Close the front of a trailer mover's extruded body against rain (IP54) and sun, and carry its switch panel; 1,500 a year. From the ground and the centre line, the body's end is 112 mm wide from 38 to 148 mm up, with wings above that to 95 mm each side under an 86 mm arc centred 39 mm out and 89.5 mm up; it has M4 threads at (±52, 158) and (±51, 44), ribs inside its 4 mm side walls that reach in to 43 mm from the centre line between 47 and 57 mm up, an open deck channel with its floor at 164, a tray at 110, 103 mm wide, that ends 0.5 mm ahead of the body and must not slide out, and a 1.2 mm foam gasket to be squeezed to 0.8. Frame plates stand at ±56 beside the lower part, track lugs reach 140 mm up, an aerial wire stands 26 mm ahead of the body up to 154, and the panel takes a 75 × 54.5 × 0.25 mm foil with two M12 fittings and a 3.6 mm lamp at (-22, 39.5), (22, 14.5) and (-23, 14.5) from the middle of its lower edge.

Sun and rain call for ASA, and 1,500 a year pays for a mould. The cap is a shell with 2.5 mm walls, 41 mm deep and cored from the body's side, with about 1 degree of draft. The slotted strip above the panel is 5 mm thick, twice the wall, and may show sink marks.

The gasket must not depend on how hard someone tightens the screws. Collars at the upper screws and feet beside the lower ones stand 0.8 mm proud and land on the body. The feet are 8 × 6 mm, with the cap's ribs behind them, since a firm hand would crush smaller ones. ASA yields at about 45 MPa, so a foot of 4.8 × 2.2 = 10.6 mm² would take 475 N, which an M4 screw gives at 0.2 × 4 mm × 475 N = 0.4 N m. At 1 N m, which gives 1250 N, it would bear 118 MPa; 8 × 6 = 48 mm² bear 26 MPa. The collars are 8.5 mm across, because at 7 mm their (7² - 4.5²) × π / 4 = 22.6 mm² would bear at least 55 MPa and yield too. At 8.5 mm they have 40.8 mm², of which 4 mm² lie over a slit in the body's screw port, and the other 36.8 mm² bear 34 MPa. They would yield at 0.2 × 4 mm × 36.8 mm² × 45 MPa = 1.3 N m, so the screws are tightened to 1 N m and no more. The gasket's designer is asked for holes of 8.5 mm round the collars, in place of 7 mm. The ribs behind the feet are 6 mm thick and may leave sink marks on the cap's sides and front. Two inner ribs end just ahead of the tray and keep it in its slots.

The panel leans back 12 degrees in a recess between the wings, with a sunk bed for the foil. Its holes run along the mould's draw, so that no slides are needed. Through the wall they drift by 2.5 × tan 12° = 0.5 mm, so they are 0.9 mm larger than the fittings. An upright bulge of 11 mm radius gives the aerial its room in plastic. Five slots at 168 mm let water in the deck channel drain forward once it stands 1.3 mm deep.

The model, in CadQuery:

```python
"""Front cap. x runs across from the centre line, y up from the ground, and z forward from the cap's back, 0.8 mm ahead of the body's end."""

import math
import cadquery as cq

SIDES = (-1, 1)
DRAFT = 1
CLEAR = {3: 3.4, 4: 4.5, 5: 5.5, 6: 6.6, 8: 9}  # clearance holes
BODY_FLOOR = 38
WING_LOW = 148
WING_X = 95
WING_ARC = (39, 89.5)
WING_R = 86
DECK_Z = 164
LIP_X = 40
TOP_PORT, LOW_PORT = (52, 158), (51, 44)
PORT_BOSS = 4.6
GASKET_GAP = 0.8
CAP_WALL, CAP_PROUD, CAP_EDGE, RECESS_EDGE, LEDGE_EDGE, GRILLE_EDGE = 2.5, 0.7, 2, 0.7, 0.8, 1.5
CAP_HALF, CAP_FLANGE, CAP_CORNER = 54.8, (55.8, 7), 5
CAP_DEPTH, CAP_APEX, CAP_R_UP, CAP_R_ACROSS = 41, 104, 135, 200
CAP_BORE, CAP_TOP_SEAT, CAP_LOW_SEAT, CAP_SCALLOP = 14, 3.5, 10, 13
CAP_COLLAR = 8.5  # collars and feet bear the screws' pull at 1 N m
CAP_FOOT = (8, 6)
CAP_FOOT_AT = (47.3, 53.6)
CAP_NOTCH, CAP_NOTCH_DEPTH, NOTCH_BLEND = ((60, 110), (48, 120), (48, 131), (60, 140)), 11, 1.5
BAND_ZS, BAND, BAND_DEEP = (54, 71, 87), (82, 6), 0.6
BEZEL, BEZEL_R = 18, 8
PANEL_LEAN, PANEL_FOOT, PANEL_TOP = 12, (103, 35.5), 160
CHIN, GRILLE_FOOT, GRILLE_TOP = (91.4, 43.5), (162, 5), 173.5
WINDOWS, WINDOW, WINDOW_PITCH, WINDOW_Z = 5, (12, 5.4), 15.5, 168
AERIAL_R, AERIAL_TIP, AERIAL_EDGE = 11, 124, 1.5
FOIL = (75, 54.5)
FOIL_AT = 2.5
FOIL_SUNK = 0.3
FOIL_PLAY = 0.4
CHARGE_PLACE, INDICATOR_PLACE, BUTTON_PLACE = (-22, 42), (-23, 17), (22, 17)  # across, and up the panel from its foot
PANEL_THREAD = 12
INDICATOR_D = 3.6
PANEL_HOLES = ((PANEL_THREAD, CHARGE_PLACE), (INDICATOR_D, INDICATOR_PLACE), (PANEL_THREAD, BUTTON_PLACE))
ROOM_STEP = (42, 147.5)
WING_ROOM = ((42.5, 163), (47, 167.3), (56.5, 167.3), (61.5, 162), (61.5, 150), (92.5, 150))
TRAY_T = 2
TRAY_TOP = 111


def tan(degrees):
    return math.tan(math.radians(degrees))


def outline(points, radius, z=0):
    """A polygon with rounded corners at height z."""
    sketch = cq.Sketch().polygon([*points, points[0]]).vertices().fillet(radius)
    return cq.Workplane(origin=(0, 0, z)).placeSketch(sketch)


def rounded(wire, corners):
    """A sketch of a closed wire, with a radius for each corner."""
    sketch = cq.Sketch().face(wire)
    for (x, y), radius in corners:
        sketch = sketch.reset().vertices(cq.NearestToPointSelector((x, y, 0))).fillet(radius)
    return sketch.reset()


def disc(d, z=0, at=((0, 0),)):
    """Circles at height z."""
    return cq.Workplane(origin=(0, 0, z)).pushPoints(at).circle(d / 2)


def pad(width, height, radius, z=0, at=((0, 0),)):
    """Rounded rectangles at height z."""
    sketch = cq.Sketch().push(at).rect(width, height).reset().vertices().fillet(radius)
    return cq.Workplane(origin=(0, 0, z)).placeSketch(sketch)


def both_sides(*points):
    return [(side * x, y) for x, y in points for side in SIDES]


def on_wing(x, grow=0):
    """The point of the wing's arc over x."""
    return x, WING_ARC[1] + math.sqrt((WING_R + grow) ** 2 - (x - WING_ARC[0]) ** 2)


PANEL = cq.Plane((0, *PANEL_FOOT), (1, 0, 0), (0, tan(PANEL_LEAN), 1))


def panel_depth(height):
    return PANEL_FOOT[1] - (height - PANEL_FOOT[0]) * tan(PANEL_LEAN)


def bulge(inset):
    """All that lies behind the cap's face, which is curved both ways."""
    r, back = CAP_R_UP - inset, CAP_DEPTH - CAP_R_ACROSS
    arc = [(CAP_APEX + rise, CAP_DEPTH - CAP_R_UP + math.sqrt(r * r - rise * rise)) for rise in (-85, 0, 85)]
    return (
        cq.Workplane("YZ")
        .moveTo(*arc[0])
        .threePointArc(arc[1], arc[2])
        .lineTo(arc[2][0], back / 2)
        .lineTo(arc[0][0], back / 2)
        .close()
        .revolve(90, (0, back), (1, back))
        .rotate((0, 0, back), (0, 1, back), -45)
    )


def aerial_bulge(wall):
    """It stands upright, comes out of the leaning panel, and ends flush with the ledge."""
    edge = panel_depth(PANEL_TOP) + FOIL_SUNK
    ledge = cq.Plane((0, PANEL_TOP, edge), (1, 0, 0), (0, GRILLE_FOOT[1] - edge, PANEL_TOP - GRILLE_FOOT[0]))
    beyond = cq.Workplane(ledge).workplane(offset=wall).rect(2 * CAP_DEPTH, 2 * CAP_DEPTH).extrude(-CAP_DEPTH)
    aerial = (
        cq.Workplane("XZ", origin=(0, PANEL_FOOT[0], panel_depth(AERIAL_TIP) - AERIAL_R))
        .circle(AERIAL_R - wall)
        .extrude(PANEL_FOOT[0] - DECK_Z)
        .cut(beyond)
    )
    if not wall:
        aerial = aerial.faces(">Y").edges().fillet(AERIAL_EDGE)
    return aerial


def recess(wall):
    """The hollow between the wings, with the panel as its floor; with a wall, the plastic behind it as well."""
    rim = 0 if wall else FOIL_SUNK
    floor = [CHIN, *[(z, panel_depth(z) + rim) for z in (PANEL_FOOT[0], PANEL_TOP)]]
    grille = [(GRILLE_FOOT[0] + 0.2, -2)] if wall else [(GRILLE_TOP - 0.3, GRILLE_FOOT[1] - 0.5), (GRILLE_TOP, -2)]
    far = 2 * CAP_DEPTH
    profile = (
        cq.Workplane("YZ", origin=(-2 * LIP_X, 0, 0))
        .polyline([*floor, GRILLE_FOOT, *grille, (DECK_Z + far, -2), (DECK_Z + far, far), (floor[0][0], far)])
        .close()
    )
    if wall:
        hollow = profile.offset2D(wall, "intersection").extrude(4 * LIP_X)
    else:
        hollow = profile.extrude(4 * LIP_X)
        for corner, radius in ((floor[-1], LEDGE_EDGE), (GRILLE_FOOT, LEDGE_EDGE), (grille[0], GRILLE_EDGE)):
            hollow = hollow.edges(cq.NearestToPointSelector((0, *corner))).fillet(radius)
        # the foil lies sunk in the panel
        size = [length + 2 * FOIL_PLAY for length in FOIL]
        foil = cq.Face.makeFromWires(cq.Workplane(PANEL).center(0, FOIL_AT + FOIL[1] / 2).rect(*size).val())
        foil = foil.fillet2D(1 + FOIL_PLAY, foil.Vertices())
        hollow = hollow.union(cq.Workplane(obj=cq.Solid.extrudeLinear(foil, cq.Vector(0, 0, 2 * rim))))
    hollow = hollow.intersect(pad(2 * (LIP_X + wall) - 1, 2 * DECK_Z, 1, -2, [(0, CAP_APEX)]).extrude(far, taper=-DRAFT))
    if wall:
        hollow = hollow.cut(aerial_bulge(wall))
    return hollow


def cap_outside():
    tip, low = WING_X + CAP_PROUD, WING_LOW - CAP_PROUD
    top, middle, end = [on_wing(x, CAP_PROUD) for x in (WING_ARC[0], (WING_ARC[0] + tip) / 2, tip)]
    edge = (
        cq.Workplane()
        .moveTo(-CAP_HALF, BODY_FLOOR + 0.5)
        .lineTo(CAP_HALF, BODY_FLOOR + 0.5)
        .lineTo(CAP_HALF, low)
        .lineTo(tip, low)
        .lineTo(*end)
        .threePointArc(middle, top)
        .lineTo(-top[0], top[1])
        .threePointArc((-middle[0], middle[1]), (-end[0], end[1]))
        .lineTo(-tip, low)
        .lineTo(-CAP_HALF, low)
        .close()
    )
    corners = (((CAP_HALF, BODY_FLOOR), CAP_CORNER), ((CAP_HALF, low), 1.5), ((tip, low), 2.8), (end, 4))
    face = rounded(edge.val(), [(point, radius) for corner, radius in corners for point in both_sides(corner)])

    # the outermost layer, from which the bands and bezels are sunk
    bezels = (
        cq.Workplane(origin=(*TOP_PORT, 10))
        .rect(BEZEL, BEZEL - 1)
        .extrude(CAP_DEPTH)
        .edges("<(1,1,0) or >(1,1,0)")
        .fillet(BEZEL_R)
        .mirror("YZ", union=True)
    )
    skin = (
        pad(*BAND, 1, 10, [(0, z) for z in BAND_ZS])
        .extrude(CAP_DEPTH, taper=-DRAFT / 2)
        .union(bezels)
        .cut(bulge(BAND_DEEP))
    )

    notches = (
        outline(CAP_NOTCH, 2, CAP_NOTCH_DEPTH)
        .extrude(CAP_DEPTH, taper=-DRAFT)
        .faces("<Z")
        .edges()
        .fillet(NOTCH_BLEND)
        .mirror("YZ", union=True)
    )

    flange = pad(2 * CAP_FLANGE[0], WING_LOW + 6 - BODY_FLOOR, CAP_CORNER, 0, [(0, (WING_LOW + 6 + BODY_FLOOR) / 2)])
    cap = (
        cq.Workplane()
        .placeSketch(face)
        .extrude(CAP_DEPTH + 2, taper=DRAFT)
        .intersect(bulge(0))
        .cut(notches)
        .faces(">Z")
        .edges()
        .fillet(CAP_EDGE)
        .union(flange.extrude(CAP_FLANGE[1], taper=DRAFT))
        .cut(recess(0))
    )
    front = max(cap.faces("%REVOLUTION").vals(), key=lambda f: f.Area())
    rim = [e for e in front.Edges() if abs(e.Center().x) < LIP_X + 1 and e.Center().y > CHIN[0]]
    cap = cap.newObject(rim).fillet(RECESS_EDGE)

    scallops = both_sides((LOW_PORT[0] + CAP_SCALLOP / 2, LOW_PORT[1] - CAP_SCALLOP / 2))
    windows = [((k - (WINDOWS - 1) / 2) * WINDOW_PITCH, WINDOW_Z) for k in range(WINDOWS)]
    cap = (
        cap.union(aerial_bulge(0))
        .cut(skin)
        .cut(disc(CAP_BORE - 0.6, CAP_TOP_SEAT, both_sides(TOP_PORT)).extrude(CAP_DEPTH, taper=-DRAFT))
        .cut(pad(2 * CAP_SCALLOP, 2 * CAP_SCALLOP, CAP_SCALLOP / 2, CAP_LOW_SEAT, scallops).extrude(CAP_DEPTH, taper=-3 * DRAFT))
        .cut(disc(CLEAR[4], 0, both_sides(TOP_PORT, LOW_PORT)).extrude(CAP_LOW_SEAT + 1))
        .cut(pad(*WINDOW, 0.5, 0, windows).extrude(GRILLE_FOOT[1] + 1, taper=-DRAFT))
    )
    for d, place in PANEL_HOLES:
        centre = PANEL.toWorldCoords((*place, -CAP_WALL / 2))
        cap = cap.cut(disc(d + 0.9, centre.z - CAP_WALL - 1, [(centre.x, centre.y)]).extrude(2 * (CAP_WALL + 1)))
    return cap


def wing_section(z):
    """The room in a wing at height z, drawn in by the draft."""
    inset = z * tan(DRAFT)
    grow = CAP_PROUD - CAP_WALL - inset
    path = [cq.Vector(x, y, 0) for x, y in ((WING_ROOM[0][0], DECK_Z + 10), *WING_ROOM, (WING_ROOM[-1][0], DECK_Z + 10))]
    corners = []
    for before, corner, after in zip(path, path[1:], path[2:]):
        u, v = (corner - before).normalized(), (after - corner).normalized()
        turn = u.cross(v).z
        moved = corner + (v - u) * (inset / turn)
        corners.append(((moved.x, moved.y), 1.5 - inset if turn > 0 else 1.5 + inset))
    first, last = corners[0][0][0], corners[-1][0][0]
    start, middle, end = [on_wing(x, grow) for x in (first, (first + last) / 2, last)]
    edge = (
        cq.Workplane()
        .polyline([start, *[point for point, _ in corners], end])
        .threePointArc(middle, start)
        .close()
    )
    return rounded(edge.val(), [(start, 1.5 - inset), *corners, (end, 1.5 - inset)])


def cap_room():
    """The cap is cored from the body's side"""
    inside, (step_x, step_z) = CAP_HALF - CAP_WALL, ROOM_STEP
    floor, deep = BODY_FLOOR + 0.5 + CAP_WALL, CAP_DEPTH + 2
    half = [(inside, floor), (inside, step_z), (step_x + 5, step_z + 1.5), (step_x, step_z + 6.5), (step_x, DECK_Z + 2)]
    scallop = 2 * (CAP_SCALLOP + CAP_WALL)
    scallops = both_sides((LOW_PORT[0] + CAP_SCALLOP / 2, LOW_PORT[1] - CAP_SCALLOP / 2))
    bosses = both_sides((LOW_PORT[0] + PORT_BOSS, LOW_PORT[1] - PORT_BOSS))
    wings = (
        cq.Workplane()
        .placeSketch(*[wing_section(z).moved(cq.Location((0, 0, z))) for z in (-1, deep - 1)])
        .loft(ruled=True)
        .mirror("YZ", union=True)
    )
    room = (
        wings.union(outline(half + [(-x, y) for x, y in reversed(half)], 1.5, -1).extrude(deep, taper=DRAFT))
        .cut(recess(CAP_WALL))
        .intersect(bulge(CAP_WALL + BAND_DEEP / 2))
    )
    for side in SIDES:
        notch = [(side * (x - CAP_WALL), y + math.copysign(1, y - 125)) for x, y in CAP_NOTCH]
        room = room.cut(outline(notch, 2, CAP_NOTCH_DEPTH - CAP_WALL).extrude(deep, taper=-DRAFT))
    return (
        room.cut(pad(scallop, scallop, scallop / 4 + 1, CAP_LOW_SEAT - CAP_WALL - 0.5, scallops).extrude(deep, taper=-3 * DRAFT))
        .cut(pad(4 * PORT_BOSS, 4 * PORT_BOSS, PORT_BOSS, -1, bosses).extrude(CAP_LOW_SEAT, taper=-DRAFT))
        .cut(pad(12, 1.6, 0.5, -1, both_sides((inside, TRAY_TOP - TRAY_T / 2))).extrude(deep, taper=-DRAFT / 2))  # stops for the tray
        .cut(pad(18.4, CAP_FOOT[1], 0.5, -1, both_sides((inside, CAP_FOOT_AT[1]))).extrude(deep, taper=-DRAFT / 2))  # ribs behind the feet
    )


def cap_stops():
    """Collars at the upper screws and feet beside the lower ones bear on the body"""
    return (
        disc(CAP_COLLAR, 0, both_sides(TOP_PORT))
        .extrude(-GASKET_GAP)
        .cut(disc(CLEAR[4], 0, both_sides(TOP_PORT)).extrude(-GASKET_GAP))
        .union(pad(*CAP_FOOT, 0.5, 0, both_sides(CAP_FOOT_AT)).extrude(-GASKET_GAP))
    )


result = cap_outside().cut(cap_room()).union(cap_stops())
```
